A brushless motor with a 500 mm propeller pushes a hanging window cleaner against the glass, and this part joins the motor to the frame's top rail. The motor is 60 mm across, has an 8 mm shaft that ends 0.5 mm inside its rear face and four M4 threads 7.5 mm deep on a 30 mm circle; its axis lies 5 mm above the middle of the rail, whose flat front is 20 mm high and takes two M5 bolts at ±34.5 mm. Expect up to 40 N of thrust toward the rail and 1.6 N m of torque, in rain and spray, for 20 machines a year.

Thrust presses the motor straight onto the rail, because its axis falls within the rail's height. A flat plate is enough: 4 mm 6061-T6, laser-cut and anodised black.

The outline is a 60 mm disc that backs the whole motor, crossed by a 20 mm wide bar with round ends that follows the rail. Fillets of 4 mm ease the inner corners. The M5 holes lie 34.9 mm from the motor's axis, so a hex key passes just outside the motor. At 1.6 N m each bolt takes 1.6 / 0.069 = 23 N.

Two of the four motor screws come to lie against the rail, so no head may stand out behind. All four are countersunk from the back, 9 mm wide and 2.25 mm deep, which leaves 1.75 mm of straight hole. An M4 × 10 screw then reaches 6 mm into the 7.5 mm thread. A 12 mm hole in the middle gives room for the end of the motor's shaft.

The model, in CadQuery:

```python
"""Propeller plate."""

import math
import cadquery as cq

HEIGHT = 535
BASE = 700  # underside of the frame as it hangs
TOP = BASE + HEIGHT
TUBE = 20
HIGH_Z = TOP - TUBE / 2
CLEAR = {3: 3.4, 4: 4.5, 5: 5.5, 6: 6.6, 8: 8.4}
PROP_Z = TOP - 5
OUTRUNNER_D = 60
OUTRUNNER_PCD = 30
PROP_PLATE_T = 4
PROP_PLATE_BOLT_X = 34.5
PROP_PLATE_SINK = 9
SIDES = (-1, 1)


def sin(angle):
    return math.sin(math.radians(angle))


def cos(angle):
    return math.cos(math.radians(angle))


def ring_of(radius, angles):
    return [(radius * cos(a), radius * sin(a)) for a in angles]


OUTRUNNER_SCREWS = ring_of(OUTRUNNER_PCD / 2, range(45, 360, 90))

plate = (
    cq.Workplane("XY")
    .circle(OUTRUNNER_D / 2)
    .extrude(PROP_PLATE_T)
    .union(
        cq.Workplane("XY")
        .center(0, HIGH_Z - PROP_Z)
        .slot2D(2 * PROP_PLATE_BOLT_X + TUBE, TUBE)
        .extrude(PROP_PLATE_T)
    )
    .edges("|Z")
    .filter(lambda e: abs(math.hypot(e.Center().x, e.Center().y) - OUTRUNNER_D / 2) < 0.01)
    .fillet(4)
)
plate = (
    plate.faces(">Z")
    .workplane(origin=(0, 0, 0))
    .hole(12)  # for the shaft's end
    .pushPoints([(s * PROP_PLATE_BOLT_X, HIGH_Z - PROP_Z) for s in SIDES])
    .hole(CLEAR[5])
)
plate = (
    plate.faces("<Z")
    .workplane(origin=(0, 0, 0))
    .pushPoints(OUTRUNNER_SCREWS)
    .cskHole(CLEAR[4], PROP_PLATE_SINK, 90)
)

result = plate
```
